Suction cups hang on the ends of slotted aluminium bars that slide in and out on ball carriages. This part joins a bar to its carriage. Origin: the middle of the bar above the carriage, with x along the bar.

- The bar is 40 × 40 mm, and may measure up to 40.3. It has 8 mm slots for M8 slot nuts.
- The carriage's top face is 25 mm below the bar's middle, with M5 threads at x = ±25, y = ±16. The bar is notched at its sides to let these screws pass.
- A cup's share of the pane, 370 N, hangs 565 mm from the middle: 210 N m.
- The bar must not shift or rattle, yet slide in easily at assembly.
- Four per gripper, 160 a year.

The bar has to be held all round but fitted by hand, so the part is a square sleeve: aluminium tube, 50 mm outside, sawn 110 mm long. It is broached to 40.4 mm inside, which admits a bar at its upper limit.

That clearance would rattle. Two M8 screws, 80 mm apart, pull the bar against one side wall through its slot, and the sideways play lies on the other side.

Up and down, only the friction of these two screws would hold the bar. Against 210 N m each would need 2.6 kN of friction, or 13 kN of pull at a friction of 0.2, which is more than a slot nut in aluminium lips is good for. The bar would tip by 0.4 mm in 110, or 2 mm at the cup, and it must not shift. So the top has two 9 mm holes as well, at x = ±40, y = 0, for M8 screws and slot nuts that pull the bar up against it. These meet the 210 N m with their pull, not with friction: it asks 2.6 kN of a screw, and each is tightened to about 4 kN, with 6.5 N m, which the lips bear. This lifts the bar's middle by about 0.2 mm, to 25.2 mm above the carriage, alike in all four sleeves.

Four M5 screws pass through the sleeve from top to bottom into the carriage. The 210 N m puts 4.2 kN on each pair, or 2.1 kN a screw. They stand about 4 mm inside the side walls, so tightening them bears close to those walls and hardly bows the top in.

The part in build123d (millimetres):

```python
"""Carriage sleeve. Sized inside, so that a profile (the bar) at its upper limit still slides in.
Here x counts from the middle of the cup frame: the brief's origin lies at x = 195."""

from functools import cache
from typing import NamedTuple
from build123d import *

SHOCK_D = 25
CARRIAGE_X = 195
SLEEVE = 50
SLEEVE_R = 3
SLEEVE_LENGTH = 110
SLEEVE_BORE = 40.4
PROFILE = 40
SLEEVE_CLAMP = (SLEEVE - SLEEVE_BORE) / 2  # the walls that the profile is screwed to
PROFILE_END = CARRIAGE_X + SLEEVE_LENGTH / 2
PITCH = {3: 0.5, 4: 0.7, 5: 0.8, 6: 1, 8: 1.25, 10: 1.5, 12: 1.75, SHOCK_D: 1.5}
CLEARANCE = {3: 3.4, 4: 4.5, 5: 5.5, 6: 6.6, 8: 9, 10: 11, 12: 13.5}
CAP, BUTTON, SUNK = "ISO4762", "ISO7380", "ISO10642"
HEADS = {CAP: {3: 5.5, 4: 7, 5: 8.5, 6: 10, 8: 13, 10: 16, 12: 18}, BUTTON: {4: 7.6, 5: 9.5, 6: 10.5, 8: 14}}
DOWN = (Align.CENTER, Align.CENTER, Align.MAX)
X, Y, Z = Vector(1, 0, 0), Vector(0, 1, 0), Vector(0, 0, 1)
CUT = Mode.SUBTRACT


def seat(x, y, z, out):
    """A place whose z points out of the work."""
    return Location(Plane((x, y, z), x_dir=Y if abs(out.X) > 0.9 else X, z_dir=out))


class Screws(NamedTuple):
    """A set of like screws: each seat is under a head, and grip is what it passes before its thread."""

    kind: str
    d: int
    length: int
    grip: float
    seats: list

    def on(self, *places):
        return self._replace(seats=[p * s for p in places for s in self.seats])

    def copies(self, *places):
        return [s * make_screw(self.kind, self.d, self.length) for s in self.on(*places).seats]

    def threads(self, depth=None):
        deep = self.grip + depth if depth else self.length + 1
        return [thread(self.d, (s * Pos(0, 0, -self.grip)).position, (s * Pos(0, 0, -deep)).position) for s in self.seats]


def thread(d, start, end, male=False, pitch=None):
    return {"male": male, "d": d, "pitch": pitch or PITCH[d], "from": list(start), "to": list(end)}


CARRIAGE_SCREWS = Screws(CAP, 5, 55, SLEEVE, [seat(CARRIAGE_X + x, y, SLEEVE / 2, Z) for x in (-25, 25) for y in (-16, 16)])
SLEEVE_SCREWS = Screws(BUTTON, 8, 16, SLEEVE_CLAMP, [seat(CARRIAGE_X + x, -PROFILE / 2 - SLEEVE_CLAMP, 0, -Y) for x in (-40, 40)]
                       + [seat(CARRIAGE_X + x, 0, SLEEVE / 2, Z) for x in (-40, 40)])  # two pull the profile against a side wall, two against the top


def drill(screws):
    """Clearance holes, countersunk for countersunk heads."""
    d, rim = CLEARANCE[screws.d], 2.24 * screws.d + 0.1
    with Locations(*[s * Pos(0, 0, 0.5) for s in screws.seats]):
        Cylinder(d / 2, screws.grip + 0.5, align=DOWN, mode=CUT)
    if screws.kind == SUNK:
        with Locations(*screws.seats):
            Cone(d / 2, rim / 2, (rim - d) / 2, align=DOWN, mode=CUT)


def turned(points, edge=0.0):
    """Half section through (diameter, height) points, with its outside square corners broken by edge."""
    corners = [Vector(d / 2, 0, z) for d, z in points]
    sense = sum(a.cross(b).Y for a, b in zip(corners, corners[1:] + corners[:1]))
    outline = []
    for before, here, after in zip(corners[-1:] + corners[:-1], corners, corners[1:] + corners[:1]):
        come, go = here - before, after - here
        if edge and here.X > 0 and abs(come.dot(go)) < 1e-6 and come.cross(go).Y * sense > 0 and min(come.length, go.length) > 2.4 * edge:
            outline += [here - come.normalized() * edge, here + go.normalized() * edge]
        else:
            outline.append(here)
    return Face(Wire.make_polygon(outline))


SLEEVE_SHIFT = (SLEEVE_BORE - PROFILE) / 2


@cache
def make_screw(kind, d, length):
    shank = [(0, -length), (0.8 * d, -length), (d, 0.1 * d - length)]
    if kind == CAP:
        head, top, key = [(d, 0), (HEADS[CAP][d], 0), (HEADS[CAP][d], 0.9 * d), (0.9 * HEADS[CAP][d], d)], d, 0.8 * d
    elif kind == BUTTON:
        head, top, key = [(d, 0), (HEADS[BUTTON][d], 0), (HEADS[BUTTON][d], 0.08 * d), (0.9 * HEADS[BUTTON][d], 0.22 * d), (0.76 * d, 0.55 * d)], 0.55 * d, 0.6 * d
    else:
        head, top, key = [(d, -0.62 * d), (2.24 * d, 0)], 0, 0.6 * d
    with BuildPart() as part:
        revolve(turned([*shank, *head, (0, top)]), Axis.Z)
        with BuildSketch(Plane.XY.offset(top)):
            RegularPolygon(key / 2, 6, major_radius=False)
        extrude(amount=-0.42 * d, mode=CUT)
    return part.part


with BuildPart() as part:
    with BuildSketch(Plane.YZ.offset(PROFILE_END)):
        with Locations((SLEEVE_SHIFT, 0)):
            RectangleRounded(SLEEVE, SLEEVE, SLEEVE_R)
            Rectangle(SLEEVE_BORE, SLEEVE_BORE, mode=CUT)
    extrude(amount=-SLEEVE_LENGTH)
    drill(SLEEVE_SCREWS)
    drill(CARRIAGE_SCREWS)

result = part.part
```
